- Holds the stub axle of one roller square to the hull wall of a tracked robot.
- Datum: the wall's outer face, on the axle's centreline; outboard is positive.
- Wall: 5 mm structural steel with a 20.3 mm hole. Its lower edge is 18.7 mm below the centreline.
- Axle: shank 13.92 mm. A hexagon shoulder, 22 across flats, seats at +10.
- On the inner side, at -5, an M12 nut on a 24 mm washer draws the axle tight.
- Load: 1,200 N across the axle at +54, when the machine stands on a kerb.
- Wet, muddy outside. The seat must stay square after the hull is joined up.
- 600 a year.

The axle is bent by 1,200 N at 44 mm from its seat, 53 N m. A 5 mm wall alone would guide it over only 5 mm. The boss makes that 15 mm and offers a proper face for the hexagon.

It is S235, turned from bar and welded to the wall. The 20 mm spigot fills the wall and ends flush inside, where the washer bears. Outside, the body is 26 mm in diameter and 10 long. Its shoulder overlaps the hole by nearly 3 mm all round, which sets it square before welding, and its end supports the 22 mm hexagon. A radius of 13 stays well above the wall's lower edge.

The 14 mm bore is reamed and the outer end faced after welding, both guided square to the wall, because weld heat pulls them out of line. The program gives the finished sizes: the boss is first turned with a 13.7 mm bore and a body 10.3 mm long, to leave metal for this. Chamfers of 0.5 mm lead the spigot into the wall and the axle into the bore. Those at the outer end are cut last, since reaming and facing would take most of them away.

CAD program (CadQuery, mm):

```python
"""Axle boss. Welded through the wall.

Z runs outboard from the middle of the track; the wall's outer face is at z = -54.
"""

import cadquery as cq

HULL_W = 392
WALL = 5
INNER_Y = HULL_W / 2 - WALL
TRACK_Y = 250
WALL_IN = INNER_Y - TRACK_Y
LEAD_IN = 0.5
BOSS_D, BOSS_L, BOSS_SPIGOT_D, BOSS_BORE = 26, 10, 20, 14


boss = (
    cq.Workplane("XY", origin=(0, 0, WALL_IN))
    .circle(BOSS_SPIGOT_D / 2)
    .extrude(WALL)
    .faces(">Z")
    .workplane()
    .circle(BOSS_D / 2)
    .extrude(BOSS_L)
    .faces("<Z or >Z")
    .edges()
    .chamfer(LEAD_IN)
    .faces(">Z")
    .workplane()
    .hole(BOSS_BORE)
    .faces(">Z")
    .edges(cq.selectors.RadiusNthSelector(0))
    .chamfer(LEAD_IN)
)

result = boss
```
